Where a torch cable enters a robot's wrist, it is bent and twisted at every move. The steel tube that it enters needs a soft mouth.

- Tube: bore 25 mm, end face square, outside 29 mm.
- Cable: 18 mm thick. Its end fitting is no thicker and is pushed through from the far side.
- The wrist bends up to 130° either way about an axis 43 mm in front of the tube's end; the cable bows freely across that space.
- The part must hold from 0 to 45 °C, and be replaceable with hand tools when worn.
- Yearly need: 400.

The cable rubs here more than anywhere else, so the mouth should be slippery and wear before the cable does. Acetal does that, and turning suits 400 a year.

The bore is 21 mm: 3 mm of play lets the cable twist and its end fitting pass, and a 2 mm wall remains inside the tube. The head is 34 mm across and 7 mm high, which makes room for a mouth rounded to 5.5 mm. It stops against the tube's end and reaches only 7 mm into the space where the cable bows.

The 12 mm long shank is 25.1 mm, a 0.1 mm press fit. Cooling from 20 to 0 °C takes about 0.05 mm of that, and acetal also relaxes under the squeeze. At 45 °C the fit grows to 0.16 mm; if half of that relaxes, cooling to 0 °C takes 0.11 mm more and leaves the bush about 0.03 mm loose, so that the moving cable could drag a plain shank out.

The shank therefore has a barb 25.5 mm across, with its square back 5 mm from the head. It springs into a groove in the tube, which I ask of the tube's designer: 26 mm across and from 4.8 to 8.8 mm inside its end, which leaves 1.5 mm of the tube's wall. If the barb shrinks with the loose shank, to 25.37 mm, it still stands about 0.18 mm behind the groove's edge all round. A worn bush is slit from the inside and pulled out.

CAD program (build123d, mm):

```python
"""Wrist bush."""

import math
from build123d import *

EDGE = 0.5  # chamfer on turned edges
X, Y, Z = Vector(1, 0, 0), Vector(0, 1, 0), Vector(0, 0, 1)
ORIGIN = (0, 0, 0)


def facing(at, out):
    """The plane through a point, with its z along out."""
    return Plane(Vector(at), x_dir=Y if abs(out.X) > 0.9 else X, z_dir=out)


def closed(turns):
    """A face from its turns: each is a point or the three points of an arc, and straight lines join them."""
    edges = []
    for turn, after in zip(turns, turns[1:] + turns[:1]):
        if len(turn) == 3:
            edges.append(Edge.make_three_point_arc(*turn))
        if (after[0] - turn[-1]).length > 1e-6:
            edges.append(Edge.make_line(turn[-1], after[0]))
    face = Face(Wire(edges))
    return face if face.normal_at().Z > 0 else -face


def outline(corners):
    """A polygon through corners (x, y) or (x, y, radius)."""
    points, turns = [Vector(c[0], c[1]) for c in corners], []
    for k, (corner, p) in enumerate(zip(corners, points)):
        r = corner[2] if len(corner) > 2 else 0
        a, b = (points[k - 1] - p).normalized(), (points[(k + 1) % len(points)] - p).normalized()
        half = math.radians(a.get_angle(b)) / 2
        turns.append([p + a * (r / math.tan(half)), p + (a + b).normalized() * (r / math.sin(half) - r), p + b * (r / math.tan(half))] if r else [p])
    return closed(turns)


def spun(profile, at=ORIGIN, axis=Z):
    """A profile of corners (r, height) or (r, height, radius), revolved about an axis."""
    with BuildPart() as part:
        revolve(Plane.XZ * outline(profile), Axis.Z)
    return facing(at, axis) * part.part


def contour(steps, way):
    """Corners (r, z) along steps (diameter, from, to), each outer corner chamfered. way: 1 on a shaft, -1 in a bore. A gap between steps is a cone."""
    corners = []
    for k, (d, z0, z1) in enumerate(steps):
        for z, inward, other in ((z0, 1, steps[k - 1] if k else None), (z1, -1, steps[k + 1] if k + 1 < len(steps) else None)):
            rise = 2 * EDGE if other is None else way * (d - other[0]) / 2 if z in other[1:] else 0
            edge = min(EDGE, rise / 2)
            corners += [(d / 2 - way * edge, z), (d / 2, z + inward * edge)][::inward] if rise > 0 else [(d / 2, z)]
    return corners


def bell_mouthed(outside, inside, mouth):
    """A bush whose upper mouth is rounded, so that cables slide over it."""
    *bore, (r, _), (_, top) = contour(inside, -1)
    return spun([*contour(outside, 1), (r, top, mouth), *bore[::-1]])


J6_BORE = 25
WRIST_BUSH = ([(J6_BORE + 0.1, -12, 0), (34, 0, 7)], [(21, -12, 7)], 5.5)  # in the tube's mouth, where the wrist bends the torch cable: outside, bore, radius of the mouth

SHANK_D = WRIST_BUSH[0][0][0]
BARB_D, BARB_BACK, BARB_LAND, BARB_FOOT = J6_BORE + 0.5, 5, 1, 8.5  # its back and the foot of its slope are measured from the head; the tube's groove runs from 4.8 to 8.8
BARB = [(SHANK_D / 2, -BARB_FOOT), (BARB_D / 2, -BARB_BACK - BARB_LAND), (BARB_D / 2, -BARB_BACK), (SHANK_D / 2, -BARB_BACK)]

with BuildPart() as bush:
    add([bell_mouthed(*WRIST_BUSH), spun(BARB)])  # the barb keeps the bush when the cold slackens its fit

result = bush.part
```
